Small radios hang in pods under two arms of a drone, each pod on a pair of these hangers. The arm is an octagonal aluminium tube, 22 mm across flats and only 1 mm thick, with a flat at the top and at the bottom; its inner end is open for sliding things on during assembly. Below it lies the pod's round plate, 1.5 mm laminate with two 3.4 mm holes, 44 mm apart on a line under the tube's axis, one for each hanger. A complete pod weighs well under 0.1 kg. It must not turn or creep along the arm in vibration, the tube must not be drilled or dented, and the pod should be movable. Make 400 a year.

An octagonal tube stops a ring from turning, provided the ring's hole is octagonal too. That is awkward to machine but easy to laser-cut, so the collar is a profile cut from 6 mm 6061 plate and then tapped in a jig.

The hole is 22.6 mm across flats, which slides over the tube. It sits 0.3 mm high in the collar, so that when the top screw is turned in, the collar rises and its foot side bears on the tube's lower flat. The screw is tightened only by finger; that holds so light a pod and spares the 1 mm wall. Vibration would soon shake a finger-tight screw loose, so its thread gets medium thread locker, which a hex key still breaks when the pod is to be moved.

M3 threads run through top and bottom, with 1.5 mm of metal on each side of them. The foot is 9.5 mm deep. An M3 x 8 screw through the pod's plate enters 6.5 mm and cannot reach the tube.

CAD program (build123d, mm):

```python
"""Pod collar. The arm lies along z, the foot looks to -y."""

from build123d import *

ARM_AF = 22
ARM_CORNER = 2.5
COLLAR_T = 6
COLLAR_PLAY = 0.6
COLLAR_DROP = 20.5
COLLAR = ((4, 19), (18.5, 4), (18.5, -4), (7, -COLLAR_DROP))
AFT = (0, 1, 0)
ON = (Align.CENTER, Align.CENTER, Align.MIN)


def mirrored(half):
    return [(-x, y) for x, y in half] + list(half[::-1])


def drill(d, depth, way, *places):
    with Locations(*[Plane(Vector(p), z_dir=way).location for p in places]):
        Cylinder(d / 2, depth, align=ON, mode=Mode.SUBTRACT)


def outline(points):
    with BuildSketch() as shape:
        with BuildLine():
            Polyline(*points, close=True)
        make_face()
    return Sketch([face if face.normal_at().Z > 0 else -face for face in shape.faces()])


def octagon(across_flats, corner):
    with BuildSketch() as shape:
        RegularPolygon(across_flats / 2, 8, major_radius=False, rotation=22.5)
        fillet(shape.vertices(), corner)
    return shape.sketch


with BuildPart() as collar:
    with BuildSketch():
        add(outline(mirrored(COLLAR)))
        with Locations((0, COLLAR_PLAY / 2)):  # its screw draws the foot up against the tube
            add(octagon(ARM_AF + COLLAR_PLAY, ARM_CORNER), mode=Mode.SUBTRACT)
    extrude(amount=COLLAR_T / 2, both=True)
    drill(3, 2 * COLLAR_DROP, AFT, (0, -COLLAR_DROP, 0))

result = collar.part
```
